In our emptying dock, dust enters through a short rubber duct. The duct is soft, and 20 kPa of suction would draw its flat sides together. It needs something rigid inside.

Measure from the dock's front face, going in. The duct's straight bore runs from 0 to 22.5 mm and is 37.9 wide and 19.9 high, with 2 mm corners. In front of 0 the rubber flares into a soft lip that must stay free to bend. Near each end of the straight part, the duct sits in a window of a plastic wall, which should grip it firmly. The rubber there is 2 mm thick and 42 x 24 mm outside, and each window is 41.2 x 23.2 mm.

Dust, hair and grit pass at speed. A lump 15 mm thick must get through. The part stays in for the life of the dock, and we build 60,000 docks a year. Cost matters more than looks here, as nobody sees it.

The section is the same from end to end, so the liner is sawn from extruded ABS tube. That needs no mould of its own, only a die for the tube.

The tube is 38 x 20 mm outside, a slight press fit in the rubber. It also backs the rubber where the two windows squeeze it, so the duct is gripped between firm faces and seals there.

The wall is 1.5 mm. Its longest flat is 35 mm, and with built-in corners 20 kPa bends it with 0.02 x 35² / 12 = 2 N mm per mm of length. That is about 5 MPa, far below what ABS bears. The windows load it more. Each leaves 1.6 mm for 2 mm of rubber, so it can push a long flat in by 0.4 mm at most before the rubber is slack. With ABS's stiffness of 2200 MPa, that much bending means about 16 x 2200 x 1.5 x 0.4 / 35² = 17 MPa, still well below the 40 MPa or so at which ABS yields. The short flats, 17 mm, are too stiff to give that much, and take nearly the rubber's full push instead. Squeezed by a fifth, rubber with a stiffness of about 5 MPa presses with 1 MPa, on a band as wide as the window's wall is thick, about 2.5 mm. Spread over some 8 mm of the liner's length, that is 0.3 MPa, and bends them with 0.3 x 17² / 12 = 7 N mm per mm, or about 19 MPa, which ABS bears too. The passage left is 35 x 17 mm, and at least 16 mm high at the windows, enough for the 15 mm lump.

The length is 22.5 mm, the whole straight part. It ends level with the dock's front, so the lip ahead of it stays free.

The model, in CadQuery:

```python
"""Nozzle liner. Holds the nozzle, the rubber duct, open against the turbine's 20 kPa, and presses it into its two windows.

Z runs along the middle of the bore and out of the dock: the dock's front face is at z = 84, the liner's inner end at z = 61.5.
"""

import cadquery as cq

WALL = 2
DOCK_D = 168
NOZZLE = (42, 24)
LINER_WALL = 1.5
DUCT = (-119.5, 24, -61.5, -30.5)
LINER = (NOZZLE[0] - 2 * WALL, NOZZLE[1] - 2 * WALL)


def pad(size, start, end, r, grow=0):
    """A block of that size with rounded corners, from start to end along Z."""
    w, h = size[0] + 2 * grow, size[1] + 2 * grow
    return (
        cq.Workplane("XY", origin=(0, 0, start))
        .rect(w, h)
        .extrude(end - start)
        .edges("|Z")
        .fillet(r)
    )


liner = pad(LINER, -DUCT[2], DOCK_D / 2, r=2).cut(
    pad(LINER, -DUCT[2], DOCK_D / 2, r=2 - LINER_WALL, grow=-LINER_WALL)
)

result = liner
```
